Wanted, 240 a year: the tie between a tilting platform and the spring that holds it down.
- At the top, the tie hangs in a 0.9 mm hole in a 0.5 mm thick tab under the platform. The tab is 1.8 mm wide at its tip, and 0.85 mm of metal lies below the hole.
- At the bottom, it holds the round bow of a spring made from 0.4 mm wire. The bow lies 4.6 mm below the hole's centre and 0.35 mm further outward.
- The platform tilts by ±15° and twists by ±20°, so both ends must swing freely.
- The tie goes into the tab on the bench. The spring is pushed in later from the outward side, with the platform in place, and nothing may be bent then.
- Pull: 1.6 N in service, 12 N if the platform is lifted by hand.

An open C of wire does this without a closing operation: it threads through the tab, and its mouth faces outward, where the spring comes in. I bend it from 0.5 stainless spring wire, 301, which passes the 0.9 hole with room to swing.

The upper bow has a radius of 1.15, so it clears the 0.85 of metal under the hole. The lower hook is tighter, 0.75, and cradles the spring's bow. The two centres are 3 apart, which puts the hook at the asked depth. About 3.3 stays open between the ends, ample for 0.4 wire.

An open shape bends under load, and that settles the material. At 12 N the spine stands 1.15 off the line of pull: 13.8 N·mm on a 0.5 wire gives about 1,120 MPa. The curve of the bow raises this by 19% on its inside, and the direct pull adds 60, so the peak is about 1,400 MPa. Soft wire would open up; hard-drawn spring wire, with a tensile strength of about 2,000 MPa, stands it. In service, at 1.6 N, it is only about 190 MPa.

CAD program (CadQuery, mm):

```python
"""Link, seen from the side: +y is up and +x outward.

The origin is the centre of the upper bow, 1.3 below the centre of the tab's hole.
In place, the link leans 6 degrees, with its lower end outward.
"""

import math
import cadquery as cq

LINK_WIRE = 0.5
LINK_R = 1.15
LINK_L = 3
LINK_HOOK_R = 0.75
LINK_TIP = 20


def turned(point, angle):
    """A point in the XY plane, turned about the origin."""
    x, y = point
    c, s = math.cos(math.radians(angle)), math.sin(math.radians(angle))
    return x * c - y * s, x * s + y * c


LINK_TAPER = math.degrees(math.asin((LINK_R - LINK_HOOK_R) / LINK_L))
LINK_BOW, LINK_SPINE = 180 - LINK_TIP + LINK_TAPER, LINK_L * math.cos(math.radians(LINK_TAPER))
LINK_START, LINK_HEADING = turned((LINK_R, 0), LINK_TIP), turned((0, 1), LINK_TIP)

path = (
    cq.Workplane("XY")
    .moveTo(*LINK_START)
    .threePointArc(turned(LINK_START, LINK_BOW / 2), turned(LINK_START, LINK_BOW))
    .polarLine(LINK_SPINE, LINK_TAPER - 90)
    .tangentArcPoint((LINK_HOOK_R, -LINK_L), relative=False)
    .wire()
)

link = (
    cq.Workplane(cq.Plane(origin=(*LINK_START, 0), xDir=(0, 0, 1), normal=(*LINK_HEADING, 0)))
    .circle(LINK_WIRE / 2)
    .sweep(path)
)

result = link
```
